In a small water jet, about 10.6 l/s rises from the hull's bottom through a moulded ASA duct and turns aft into a round pump mouth of 56.6 mm bore. Below the mouth the duct ends in an upright back wall, and the flow would trip over the step there. Design a separate piece to fill that corner and guide the water up. From the shaft's axis, the mouth's lower edge is 28.3 mm down and the grille's seat 49.3 down. The duct is 56.6 mm wide at the axis, and each side opens out by 1° downward; the back wall leans 1° too. One M3 screw of the grille comes up from below on the centreline, 12 mm ahead of the back wall, and needs a thread here. Sand and stones pass; 300 a year.

The corner wants a wedge. Its top meets the lower edge of the pump mouth, 28.3 mm below the axis, and its foot lies on the level of the grille's seat, so it is 21 mm high. It reaches about 27 mm forward, which makes a ramp of roughly 39°. The front ends in a 1.5 mm nose, since a feather edge would chip on the first stone.

I make it from ABS, which bonds to the ASA duct. The section is constant across the width, so it is sawn from a bar of that section, with no mould. Both ends are mitred by 1° to match the duct's sides. With 0.1 mm for glue on each side it is about 57.4 mm wide at the top and 58.1 at the foot, and it goes in from below. The sides don't set its height, since 0.1 mm on a slope of 1° is 5.7 mm of travel: a flat plate across the grille's seat holds the foot level while the glue sets.

A 7 mm deep hole in the foot takes a 5 mm long M3 insert for the grille's screw. The ramp is 13 mm high there, so the hole stays closed on top.

The model, in build123d:

```python
"""Intake lip. The ramp under the pump's mouth, bonded between the duct's drafted sides.

y is up from the shaft's axis and z points forward; the back wall meets the mouth's lower edge at z = 134.
"""

import math
from build123d import *

TOP = (Align.CENTER, Align.CENTER, Align.MAX)
SIDES = (1, -1)  # port, starboard
INSERT_L = {3: 5, 4: 8}
GLUE = 0.1
WALL = 2.6
JET_Z = 52
DUCT_SEAT = 130
JET_PLATE = 4
JET_DRAFT = 1
PUMP_BORE = 56.6
LIP_Y = 161
LIP_NOSE = 1.5
GRILLE_Y = 208
GRILLE_BOLT = 62
FLOOR = WALL + GLUE
DRAW = math.tan(math.radians(JET_DRAFT))
SOLE = FLOOR - JET_Z


def insert_hole(d):
    Cylinder((d + 1) / 2, INSERT_L[d] + 2, align=TOP, mode=Mode.SUBTRACT)


WELL_BACK = DUCT_SEAT + JET_PLATE
LIP_BACK = WELL_BACK + PUMP_BORE / 2 * DRAW + GLUE
LIP = [(SOLE, LIP_BACK + SOLE * DRAW), (SOLE, LIP_Y), (SOLE + LIP_NOSE, LIP_Y), (-PUMP_BORE / 2, LIP_BACK + 2), (-PUMP_BORE / 2, LIP_BACK - PUMP_BORE / 2 * DRAW)]
LIP_HALF, LIP_SCREW = PUMP_BORE / 2 - GLUE, Pos(0, SOLE, GRILLE_Y - GRILLE_BOLT) * Rot(90, 0, 0)

with BuildPart() as lip:
    with BuildSketch(Plane.YZ):
        Polygon(*LIP, align=None)
    extrude(amount=PUMP_BORE, both=True)
    for s in SIDES:
        split(bisect_by=Plane((s * LIP_HALF, 0, 0), z_dir=(-s, -DRAW, 0)))
    with Locations(LIP_SCREW):
        insert_hole(3)

result = lip.part
```
